A soft rubber wiper at each end of a linear carriage needs this part to press it evenly against the end cap and shield it from chips. Measured from the channel's centreline and the machine bed, two M3 screws pass through collars 8 mm out and 12.3 mm up, 5.4 mm across and 1.2 mm high, on which the part comes to rest; the wiper is 1.5 mm thick, reaches from 7.5 to 20.7 mm up, is backed by the cap only from 11.3 mm up at its ends, and wipes track faces 23.7 mm out, with a lip in each track's ball groove that reaches 25.2 mm out. The part travels in a channel whose floor is 7 mm up, with corners sloping at 45 degrees from 22.5 mm out at the floor to 24.5 mm out at 9 mm up, and passes under fixed parts at 21.5 mm; 2,000 a year are required.

A flat part in these numbers needs no press tool, so it is laser-cut from 2 mm stainless 304 and tumbled to take off the burr. Stainless needs no coating against chips and damp.

It is 46 mm wide and covers the wiper from 7.5 to 20.7 mm up. That supports the rubber almost to the track faces, yet leaves 0.7 mm to each track, so the steel never touches a running face. Only the lips in the ball grooves stand out further, 2.2 mm past the steel. Below it has 0.5 mm to the floor, and above 0.8 mm to the fixed parts.

The corners are rounded to 2 mm. A square lower corner would just touch the sloping corner of the channel. Two 3.4 mm holes take the screws, and the metal round them rests on the collars, which set the squeeze of the rubber.

The plate is 2 mm thick to keep that squeeze even. Rubber of about 5 MPa, squeezed by 0.3 mm in 1.5 mm, pushes back with 1 MPa, or about 9 N on each millimetre of the 12.3 mm that stand out past a collar. That would bow the ends of a 1 mm plate out by about 0.1 mm, a third of the squeeze. At 2 mm the plate is eight times as stiff, and the bow is under 0.02 mm; M3 x 16 screws still hold 3.8 mm in the steel of the carriage.

CAD program (FreeCAD, mm):

```python
"""Seal plate, drawn lying flat: x = 0 is the channel's centreline, y is the height above the machine bed."""

import FreeCAD as App
import Part
from FreeCAD import Vector

CLEARANCE = {3: 3.4, 4: 4.5, 5: 5.5}
CHANNEL_R = 2
BALL_Z = 16
CAP_Y = 23
CAP_H = 9.4
CAP_SCREWS = [(s * 8, 12.3) for s in (-1, 1)]
SEAL_Z0 = 7.5
SEAL_PLATE_T = 2  # at 1 mm the squeezed rubber would bow the ends out by 0.1 mm

part = Part.makeBox(2 * CAP_Y, BALL_Z + CAP_H / 2 - SEAL_Z0, SEAL_PLATE_T, Vector(-CAP_Y, SEAL_Z0, 0))
corners = [e for e in part.Edges if e.BoundBox.ZLength > SEAL_PLATE_T / 2]
part = part.makeFillet(CHANNEL_R, corners)

for x, y in CAP_SCREWS:
    part = part.cut(Part.makeCylinder(CLEARANCE[3] / 2, SEAL_PLATE_T + 2, Vector(x, y, -1)))

result = part
Part.show(result)
```
